- Stiffens the thin rear wall of a spin coater's cabinet behind a lid hinge and the stop that the folded-back lid lies on.
- Datum, in mm: the line through the hinge's two screws, and the middle between them.
- Rear wall: 1.5 mm 304 sheet; the part lies on its inner face. The deck's top is 12 above the datum line, also 1.5 thick, with an inner bend radius of 2.
- Side wall: 304, its inner face 33.5 to one side of the middle.
- Hinge: two M4 screws, 34 apart, put in from outside. Nobody can hold nuts inside.
- Lid stop: one M6 screw on the middle line, 41.4 below the datum, put in from inside.
- Worst load: a hand pushes the folded-back lid with 60 N, 338 from the hinge pin. That is 20 N m about the hinge axis, all on one side.
- Dry interior, 15 to 35 °C; 200 a year.

Twenty newton metres would twist the 1.5 mm rear wall, so this part has to carry them across to the side wall. It is a piece of 304 flat bar, 60 × 4 mm, sawn to length and drilled. The same steel as the cabinet welds to both walls.

Its 67 mm length is centred on the hinge and ends on the side wall, where the twist leaves it. At the outer hinge hole the shear is about 3 × 20,300 / (56 × 4²) = 68 MPa. A 1.5 mm strip of the same height would see over 400 MPa and yield.

The two hinge holes are tapped M4, and 4 mm of steel gives the screws a full thread without nuts. The 6.6 mm hole below lets the stop's M6 screw through.

The top edge lies 8.5 mm above the hinge screws, just where the bend under the deck begins, so the bar lies flat. The lower edge is 10 mm below the stop's screw.

The part in build123d (millimetres):

```python
"""Hinge backing. It takes the hinge's screws, which lie on y = 0, and the lid's rest, and leads their moment past the thin rear wall into the side wall."""

import math
from build123d import *

CLEAR = {3: 3.4, 4: 4.5, 5: 5.5, 6: 6.6}  # clearance holes
WIDTH = 350
SHEET, BEND_R = 1.5, 2  # the cabinet's sheet: thickness and inner bend radius
LID_H = 30
LID_STOP = 210
HINGE_X, HINGE_BACK, HINGE_UP = 140, 10, 8
HINGE_HOLES = 34
HINGE_DROP = 20
BACKING_L, BACKING_H, BACKING_T = WIDTH - 2 * (SHEET + HINGE_X), 60, 4  # flat bar behind each hinge
BACKING_TOP = HINGE_DROP - HINGE_UP - SHEET - BEND_R
REST_D = 20
REST_L = 68
REST_NOSE = 13
REST_SLANT = math.radians(LID_STOP - 180)
REST_DROP = (LID_H - HINGE_UP) / math.cos(REST_SLANT) + (REST_L - REST_NOSE - HINGE_BACK) * math.tan(REST_SLANT) + REST_D / 2  # from the hinge's pin
UP = (Align.CENTER, Align.CENTER, Align.MIN)


def pair(across, at=(0, 0)):
    return [(at[0] + i * across / 2, at[1]) for i in (-1, 1)]


with BuildPart() as backing:
    with Locations((0, BACKING_TOP - BACKING_H / 2)):
        Box(BACKING_L, BACKING_H, BACKING_T, align=UP)
    with Locations(pair(HINGE_HOLES)):
        Hole(4 / 2)
    with Locations((0, HINGE_DROP - REST_DROP)):
        Hole(CLEAR[6] / 2)

result = backing.part
```
